This plate carries the table drive of a desktop robot and ties the two sides of its base together. Datum: middle of the front edge, top face; x across, y back. Sizes in mm.

- Rest on side ledges from x = ±232 to ±250, 585 long, with M6 threads at x = ±240, y = 42.5 to 542.5 in steps of 125.
- Carry a guide bed 120 wide and 585 long. It takes M4 screws at x = ±42, y = 70, 155, 325 and 497, and 5 mm dowels at x = -42, y = 147 and 463.
- Clear a motor below the bed (x ±29, y 521 to 583) and an idler plate with its tension block (x ±31, y 5 to 109).
- Take sheet deck panels lying flat on both sides, with M3 screws at x = ±90 and ±220, y = 570.
- Allow electrics below to be plugged from above.
- Take an earth lug.
- Loads: 13 kg moving, 200 N along y.
- 300 a year, indoors.

The plate must be flat only where the guide bed lies, and open wherever hands, motor or idler need room. I laser-cut it from 10 mm 6061, 499 wide, which leaves 0.5 mm at each side wall. A strip 121 mm wide is then milled 0.5 mm deep as the bed's seat, so the guides do not depend on the rolled surface.

Notches 74 mm wide at front and rear clear the idler plate and the motor. Four windows of 148 × 225 mm give access to the plugs; 45 mm of plate remains between the front and rear ones.

Ten M6 screws hold the plate to the ledges. They are countersunk because the deck panels lie on top. The two dowel holes are reamed and the bed screws have threads in the plate, so the drive can be lifted off from above. An M4 thread near the rear left corner takes the earth lug.

CAD program (FreeCAD, mm):

```python
"""Base plate."""

import FreeCAD as App
import Part
from FreeCAD import Vector


def pm(half, about=0):
    return about - half, about + half


def grid(us, vs):
    return [(u, v) for u in us for v in vs]


def row(count, pitch, about=0):
    return [about + pitch * (k - (count - 1) / 2) for k in range(count)]


def shifted(points, du=0, dv=0):
    return [(u + du, v + dv) for u, v in points]


CLEAR = {2: 2.4, 3: 3.4, 4: 4.5, 5: 5.5, 6: 6.6, 8: 9}
SKIM = 0.5
BASE_W, BASE_L = 560, 585
SIDE_W = 30
INNER_X = BASE_W / 2 - SIDE_W
LEDGE_U = 40
LEDGE_X = BASE_W / 2 - LEDGE_U
PLATE_T, PLATE_HALF, PLATE_WINDOW = 10, INNER_X - 0.5, 37
SERVICE_X, SERVICE_Y, SERVICE_SIZE = 154, pm(135, BASE_L / 2), (148, 225)
PLATE_SCREW_Y = row(5, 125, BASE_L / 2)
DECK_W = 189
DECK_X, DECK_SCREWS = PLATE_HALF - DECK_W / 2, grid(pm(65), [BASE_L - 15])
BED_END = BASE_W / 2
MOTOR_X, IDLER_X = 249, -243
Y_MID = BASE_L - BED_END
Y_UNIT_W = 120
Y_BED_SCREWS, Y_BED_DOWELS, BED_SEAT_W = grid((-235, -150, 20, 192), pm(42)), grid(pm(158), [42]), Y_UNIT_W + 1
FRAME_EARTH_AT = (-175, 562)


def block(xs, ys, zs, radius=0):
    """A box between the given limits, its upright edges rounded to radius."""
    box = Part.makeBox(xs[1] - xs[0], ys[1] - ys[0], zs[1] - zs[0], Vector(xs[0], ys[0], zs[0]))
    if radius:
        upright = [e for e in box.Edges if e.BoundBox.ZLength > (zs[1] - zs[0]) / 2]
        box = box.makeFillet(radius, upright)
    return box


def drill(shape, points, level, d, depth):
    return shape.cut([Part.makeCylinder(d / 2, depth, Vector(x, y, level - depth)) for x, y in points])


def lead_in(shape, points, level, d, size):
    return shape.cut([Part.makeCone(d / 2, d / 2 + size, size, Vector(x, y, level - size)) for x, y in points])


def seat(shape, points, level, d, depth, lead=0.3):
    """A reamed or bored hole with its lead-in."""
    shape = drill(shape, points, level, d, depth)
    return lead_in(shape, points, level, d, lead)


def countersink(shape, points, level, m, depth):
    shape = drill(shape, points, level, CLEAR[m], depth)
    return lead_in(shape, points, level, CLEAR[m], (2.24 * m - CLEAR[m]) / 2)  # ISO 10642 head


def under_bed(points):
    return [(-y, Y_MID + x) for x, y in points]


thickness = (-PLATE_T, 0)
plate = block(pm(PLATE_HALF), (0, BASE_L), thickness, 2)
openings = [
    block(pm(PLATE_WINDOW), (-20, Y_MID + IDLER_X + 48), thickness, 6),
    block(pm(PLATE_WINDOW), (Y_MID + MOTOR_X - 44, BASE_L + 20), thickness, 6),
]
for x, y in grid(pm(SERVICE_X), SERVICE_Y):  # the electrics and the Y idler's clamp screws are reached from above, under the deck panels
    openings.append(block(pm(SERVICE_SIZE[0] / 2, x), pm(SERVICE_SIZE[1] / 2, y), thickness, 15))
plate = plate.cut(openings)
plate = plate.cut(block(pm(BED_SEAT_W / 2), (0, BASE_L), (-SKIM, 0)))  # milled seat of the Y bed
plate = drill(plate, [FRAME_EARTH_AT], 0, 4, PLATE_T)
plate = countersink(plate, grid(pm(LEDGE_X), PLATE_SCREW_Y), 0, 6, PLATE_T)
plate = drill(plate, under_bed(Y_BED_SCREWS), -SKIM, 4, PLATE_T)
plate = seat(plate, under_bed(Y_BED_DOWELS), -SKIM, 5, PLATE_T)
for x in pm(DECK_X):
    plate = drill(plate, shifted(DECK_SCREWS, x), 0, 3, PLATE_T)

result = plate
Part.show(result)
```
